Two of these sit on the 5.96 mm rod of an air cylinder, one on either side of the piston, 40,000 a year in all. Each carries the piston's thrust to the rod, 260 N at proof pressure, and shuts off the exhaust near the end of the stroke by entering a lip seal for a 7 mm shaft. Distances are from the piston's face. The rod has a groove with a 5 mm root whose square wall stands at 20.4 mm, and which slopes back up to full diameter at 18.4 mm. With the piston at its end, the seal's lips are at 3.6 mm and a rod bush begins at 22.7 mm. Sealing should start about 15 mm before the end.

Thrust and sealing both ask for a smooth tube that is fixed firmly to the rod. I turn and ream it from 6061-T6; whether its tip swages without cracking is to be tested.

It is 20.4 mm long, 7 mm outside and 6 mm inside. The full diameter runs to 18.4 mm, so the seal closes about 15 mm before the end, and the tip stays 2.3 mm short of the bush.

The last 2 mm are swaged into the rod's groove, closing the bore to 5 mm there. The end face bears on the square wall over 8.3 mm², so 260 N gives 31 MPa. No nut or thread is needed on the rod. Swaging also tapers the outside from 7 to 6 mm, and this taper leads the sleeve into the seal lip.

The part in CadQuery (millimetres):

```python
"""Cushion sleeve. Its tip is swaged into the rod's groove, where it bears 2 kN, and leads into the cushion seal."""

import cadquery as cq

CUSHION_D, CUSHION_L, CUSHION_LEAD = 7, 20.4, 2  # seals over the last 15 of the stroke
ROD_D = 6
SWAGE_D = 5  # root of the grooves that take the cushion sleeves' tips


def section(*corners):
    """Half section of a round piece, from (diameter, z) corners."""
    return cq.Workplane("XZ").polyline([(d / 2, z) for d, z in corners]).close()


tip = SWAGE_D

land = CUSHION_L - CUSHION_LEAD
result = section(
    (ROD_D, 0),
    (CUSHION_D, 0),
    (CUSHION_D, land),
    (tip + CUSHION_D - ROD_D, CUSHION_L),
    (tip, CUSHION_L),
    (ROD_D, land),
).revolve(360, (0, 0, 0), (0, 1, 0))
```
